- Circuit board that steers a small quadcopter and carries its motion sensor, so it must float on rubber.
- Datum: board centre, x to the craft's right, y forward.
- Four rubber grommets stand on fixed posts at x ±19 and y ±19, on the axes. Each has a 4 mm waist, a groove 1 mm high and 5.8 mm flanges. They are fitted to the board before it is lowered on the posts, and must not fall off meanwhile.
- Keep clear of four ducts: 24 mm radius round x ±29.75, y ±26.75.
- Motor sockets: two 0.35 mm pins at 1.25 mm pitch, each pair centred at x ±13.8, y ±3.1, in line at 45° to the axes.
- Two battery wires, 1.8 mm over the sleeve, arrive at the left rear edge. Eleven more solder holes are needed, six for thin signal and supply wires and five for service or as spares.
- Dry indoor use, with hard landings of about 24 g.

With the mounts on the axes and the ducts on the diagonals, a square turned by 45° uses the space best. A 29 mm square keeps its edges 25.5 mm from the rotor axes, outside the 24 mm limit.

It is a 1 mm FR4 circuit board, which fits the grommets' groove, and its outline costs nothing extra to rout. Each corner has a 4 mm round notch whose mouth narrows to 3.4 mm between two ears. The rubber waist squeezes through and stays put while the board is handled. The mouth flares by 25° a side to guide it in, and the ears follow the 5.8 mm flange, so the rubber covers them.

The motor sockets' pins get 0.5 mm holes. The battery wires get two 1.1 mm holes near the left rear edge, and the other eleven holes are 0.6 mm.

The model, in build123d:

```python
"""Flight controller, in its own axes: origin at the board's centre, sides along x and y, socket side up.

On the craft it lies socket side down, with its (+x, +y) corner forward and its (-x, +y) corner to the right."""

from math import hypot, radians, sqrt, tan
from build123d import *

BOSS_R = 19
BOSSES = [(BOSS_R, 0), (0, BOSS_R), (-BOSS_R, 0), (0, -BOSS_R)]
BOARD_W, BOARD_T, BOARD_TURN = 29, 1, 45
NOTCH_THROAT, NOTCH_FLARE, EAR_BLEND, EAR_TIP = 3.4, 25, 0.6, 0.2  # each damper snaps in between two ears that its flanges cover
SOCKET_OUT, SOCKET_ALONG = 12.4, 7.6
SOCKETS = {  # middle and heading of each motor's socket
    "rear right": (-SOCKET_OUT, SOCKET_ALONG, 90),
    "front right": (-SOCKET_ALONG, SOCKET_OUT, 0),
    "front left": (SOCKET_OUT, -SOCKET_ALONG, 270),
    "rear left": (SOCKET_ALONG, -SOCKET_OUT, 180),
}
BATTERY_PADS, BATTERY_HOLE = [(-7, -12.8), (-3.4, -12.8)], 1.1
RECEIVER_PADS = [(-3, 13.1), (-0.8, 13.1), (1.4, 13.1), (4.6, 13.1)]
CAMERA_PADS = [(-13, -1.8), (-11.1, -1.8), (-13, 0.1)]
SERVICE_PADS = [(12.9, 3.4), (12.9, 1.2), (10.5, 3.4), (12.9, -2.6)]
WIRE_HOLE = 0.6
DAMPER_D = 5.8
DAMPER_WAIST = 4
PITCH = 1.25
PIN_HOLE = 0.5
PIN_OFFSET = 0.45
SOCKET_SEATS = {name: Pos(x, y, BOARD_T) * Rot(0, 0, turn) for name, (x, y, turn) in SOCKETS.items()}


def socket_pins(seat, offset=PIN_OFFSET):
    """The two pins of a socket, plus first."""
    return [(seat * Pos(side * PITCH / 2, -offset)).position for side in (-1, 1)]


throat = sqrt(DAMPER_WAIST ** 2 - NOTCH_THROAT ** 2) / 2
mouth = [(throat, NOTCH_THROAT / 2), (DAMPER_D / 2, NOTCH_THROAT / 2 + (DAMPER_D / 2 - throat) * tan(radians(NOTCH_FLARE)))]
with BuildPart() as board:
    with BuildSketch() as outline:
        Rectangle(BOARD_W, BOARD_W)
        with PolarLocations(BOSS_R, len(BOSSES), BOARD_TURN):
            Circle(DAMPER_D / 2)
            Circle(DAMPER_WAIST / 2, mode=Mode.SUBTRACT)
            Polygon(*[(x, -y) for x, y in mouth], *reversed(mouth), align=None, mode=Mode.SUBTRACT)
        fillet(outline.vertices().filter_by(lambda v: hypot(v.X, v.Y) < BOSS_R), EAR_BLEND)
        fillet(outline.vertices().sort_by_distance((0, 0))[-2 * len(BOSSES):], EAR_TIP)
        with Locations(*BATTERY_PADS):
            Circle(BATTERY_HOLE / 2, mode=Mode.SUBTRACT)
        with Locations(*RECEIVER_PADS, *CAMERA_PADS, *SERVICE_PADS):
            Circle(WIRE_HOLE / 2, mode=Mode.SUBTRACT)
        with Locations(*[(pin.X, pin.Y) for seat in SOCKET_SEATS.values() for pin in socket_pins(seat)]):
            Circle(PIN_HOLE / 2, mode=Mode.SUBTRACT)
    extrude(amount=BOARD_T)

result = board.part
```
